On top of a drone's mast sits a satellite receiver with a compass in it. Your part joins the two.

The mast is a 5 mm carbon rod. It ends in a tongue, 3 mm thick along x and 1.8 mm high, whose shoulders are the datum. The receiver is a 36 x 36 mm box of 24 g; its underside is 2 mm above the datum and has M3 threads, 5.5 mm deep, at x = ±9 mm. Its heading must follow the tongue within 2°, and nothing magnetic may be added beyond the screws. Fixing screws can only come from below, beside the mast.

Loads are vibration, wind and the odd knock from a hand. It stands in the rain. We build 150 a year.

The compass rules out ordinary steel, so the seat is 6061-T6, anodised. It is mostly round: a plate on a neck, turned in one piece, with the slot and holes milled after.

The neck is 8 mm in diameter and 12 mm long, with a 5.1 mm bore that leaves 0.05 mm all round for adhesive. That length holds the rod upright against a knock.

The plate is 26 mm in diameter and 2 mm thick. A 3.05 mm slot through it takes the 3 mm tongue; over the tongue's 4 mm flat sides the play is about 0.72° either way until the adhesive sets. The tongue ends 0.2 mm below the receiver.

Two 3.2 mm holes at ±9 mm take M3 x 6 screws, which reach 4 mm into the receiver and do not bottom. Their heads fit between the neck and the plate's edge.

Slot and holes are this close to keep the heading within its 2°. The screws have 0.1 mm of play all round, so the receiver can turn on the plate by 0.2 / 18, or 0.64°, which with the slot's 0.72° makes 1.36°. A 3.1 mm slot and the usual 3.4 mm holes would leave 1.4° and 1.3°, or 2.7° in all.

The model, in OpenSCAD:

```openscad
// Antenna seat.

$fn = 96;

SCREW_HOLE = 3.2;  // close on M3; with the slot it keeps the heading
MAST_D = 5;
SEAT_SLOT = [6.5, 3.05];
ANTENNA_SEAT = [26, 2];
ANTENNA_NECK = [8, 12];
ANTENNA_SCREWS = [-9, 9];

module antenna_neck() {
    neck = ANTENNA_NECK[0];
    long = ANTENNA_NECK[1];
    seat = (MAST_D + 0.1) / 2;
    rotate_extrude()
        polygon([
            [seat, -long],
            [neck / 2 - 0.5, -long],
            [neck / 2, 0.5 - long],
            [neck / 2, 0],
            [seat, 0]
        ]);
}

module seat_slot() {
    r = 1.2;
    rotate(90)
        offset(r = r)
            square([SEAT_SLOT[0] - 2 * r, SEAT_SLOT[1] - 2 * r], center = true);
}

module antenna_plate() {
    linear_extrude(ANTENNA_SEAT[1])
        difference() {
            circle(d = ANTENNA_SEAT[0]);
            seat_slot();
            for (x = ANTENNA_SCREWS)
                translate([x, 0])
                    circle(d = SCREW_HOLE);
        }
}

union() {
    antenna_neck();
    antenna_plate();
}
```
